A spherical roller bearing sits in the eye at the end of a robot's balancer rod. Its open side needs closing, and its outer ring must not creep out.

- Eye: flat face 134 mm across, bore 90 mm. Eight M6 threads lie on a 112 mm circle.
- Bearing: 50 x 90 x 28 mm, sealed. Its outer ring lies 12 mm below the eye's face.
- The crank pin inside ends 5 mm below that face, and carries a circlip 57 mm across. The eye swings and tilts slightly on it.
- Axial load is slight; the 41 kN pull is radial.
- Dust and coolant reach it, and people brush past.
- 200 a year. It comes off whenever the balancer is removed.

The part is round, lightly loaded and needed 200 times a year, so it is turned from 6061 bar and painted. A casting would need a pattern and the same turning.

A ring 89.9 mm outside and 12 mm long enters the bore and reaches just to the bearing's outer ring, which keeps it in place. The ring is hollow to 80 mm, so it clears the circlip by 11.5 mm all round. The recess stops level with the eye's face, which leaves 5 mm before the pin's end.

The flange is 130 mm across, 2 mm inside the eye's edge, and 10 mm thick. That thickness takes counterbores 6 mm deep, so the M6 heads lie flush and nothing catches on clothes or cables. Under each head 4 mm of aluminium remains, enough for a cover that carries no pull.

CAD program (build123d, mm):

```python
"""Eye cover."""

import math
from typing import NamedTuple
from build123d import *

PITCH = {3: 0.5, 4: 0.7, 5: 0.8, 6: 1, 8: 1.25, 10: 1.5, 12: 1.75, 16: 2, 20: 2.5}
TAP_DRILL = {3: 2.5, 4: 3.3, 5: 4.2, 6: 5, 8: 6.8, 10: 8.5, 12: 10.2, 16: 14, 20: 17.5}
CLEARANCE = {3: 3.4, 4: 4.5, 5: 5.5, 6: 6.6, 8: 9, 10: 11, 12: 13.5, 16: 17.5, 20: 22}
COUNTERBORE = {4: 8, 5: 10, 6: 11, 8: 15, 10: 18, 12: 20, 16: 26, 20: 33}


def polar(radius, angle):
    return radius * math.cos(math.radians(angle)), radius * math.sin(math.radians(angle))


def on_circle(d, angles, first=0):
    """Points on a bolt circle: so many evenly spaced, or at the angles listed."""
    if isinstance(angles, int):
        angles = [first + 360 * k / angles for k in range(angles)]
    return tuple(polar(d / 2, a) for a in angles)


class Holes(NamedTuple):
    """Like holes that go into a face; the plane looks out of the metal."""

    face: Plane
    points: tuple
    d: float
    depth: float
    tap: int = 0
    thread: float = 0  # length of the thread
    pitch: float = 0
    kind: str = "drill"  # or "flat", "ream"


def tapped(face, points, size, thread, through=False):
    depth = thread if through else thread + 3 * PITCH[size]
    return Holes(face, points, TAP_DRILL[size], depth, size, thread, PITCH[size])


class Bolts(NamedTuple):
    """A screwed joint: socket screws that pass through `grip` of one piece into the thread of another."""

    size: int
    length: int
    grip: float
    points: tuple

    def threads(self, face, through=0):
        return tapped(face, self.points, self.size, through or self.length - self.grip + 2 * PITCH[self.size], bool(through))

    def clearance(self, face, sunk=0):
        """face: the joint face, looking toward the heads. sunk: depth of the counterbore or spot face."""
        top = face.offset(self.grip + sunk)
        holes = [Holes(top, self.points, CLEARANCE[self.size], self.grip + sunk + 1)]
        return holes + [Holes(top, self.points, COUNTERBORE[self.size], sunk, kind="flat")] if sunk else holes

    def places(self, face):
        return [face.location * Pos(x, y, self.grip) for x, y in self.points]


class Bearing(NamedTuple):
    bore: float
    outer: float
    width: float

    @property
    def tight_seat(self):
        """N7, for an outer ring that no circlip or cover holds."""
        return self.outer - 0.02


B22210 = Bearing(50, 90, 28)  # the sealed type
EYE_HALF = 26
EYE_BOLTS = Bolts(6, 16, 4, on_circle(112, 8, 22.5))


def outline(points):
    """A closed sketch through (x, y) or (x, y, corner radius)."""
    with BuildSketch() as flat:
        with BuildLine():
            Polyline(*[p[:2] for p in points], close=True)
        make_face()
        for p in points:
            if len(p) > 2:
                fillet(flat.vertices().sort_by_distance((*p[:2], 0))[0], p[2])
    return flat.face()


def turned(profile, face=Plane.XY):
    """A (radius, height) profile revolved about a plane's normal."""
    with BuildPart() as body:
        revolve(Plane.XZ * (profile if isinstance(profile, Face) else outline(profile)), Axis.Z)
    return face * body.solid()


def remove(*solids):
    add(list(solids), mode=Mode.SUBTRACT)


def drill(*patterns):
    tools = []
    for h in patterns:
        r = h.d / 2
        side = [(r, -h.depth), (r, 0)]
        if h.tap:
            side = [(r, -h.depth), (r, -h.thread)] * (h.depth > h.thread) + [(h.tap / 2, -h.thread), (h.tap / 2, 0)]
        tool = turned([(0, -h.depth), *side, (0, 0)])
        tools += [h.face.location * Pos(*p) * tool for p in h.points]
    remove(*tools)


class Round(NamedTuple):
    """A turned blank. From `start`, each step is (diameter, the height at which it ends); inside, 0 is solid."""

    start: float
    outside: tuple
    inside: tuple = ()
    edge: float = 0.5  # chamfer on the corners that stand out

    @property
    def end(self):
        return self.outside[-1][1]

    def side(self, inner):
        """The (radius, height) corners of the outside or of the bore, from the start on."""
        steps = (self.inside or ((0, self.end),)) if inner else self.outside
        into, points, z0 = 1 if inner else -1, [], self.start
        for k, (d, z1) in enumerate(steps):
            def stands_out(j):
                return d > 0 and self.edge > 0 and (not 0 <= j < len(steps) or into * (steps[j][0] - d) > 4 * self.edge)
            points += [(d / 2 + into * self.edge, z0), (d / 2, z0 + self.edge)] if stands_out(k - 1) else [(d / 2, z0)]
            points += [(d / 2, z1 - self.edge), (d / 2 + into * self.edge, z1)] if stands_out(k + 1) else [(d / 2, z1)]
            z0 = z1
        return points

    def solid(self):
        return turned(self.side(False) + self.side(True)[::-1])


EYE_COVER = Round(B22210.width / 2 - EYE_HALF, ((B22210.outer - 0.1, 0), (130, 10)), ((80, 0), (0, 10)), 1)
EYE_COVER_HOLES = EYE_BOLTS.clearance(Plane.XY, 6)
blank = EYE_COVER
holes = EYE_COVER_HOLES

with BuildPart() as piece:
    add(blank.solid())
    if holes:
        drill(*holes)

result = piece.part
```
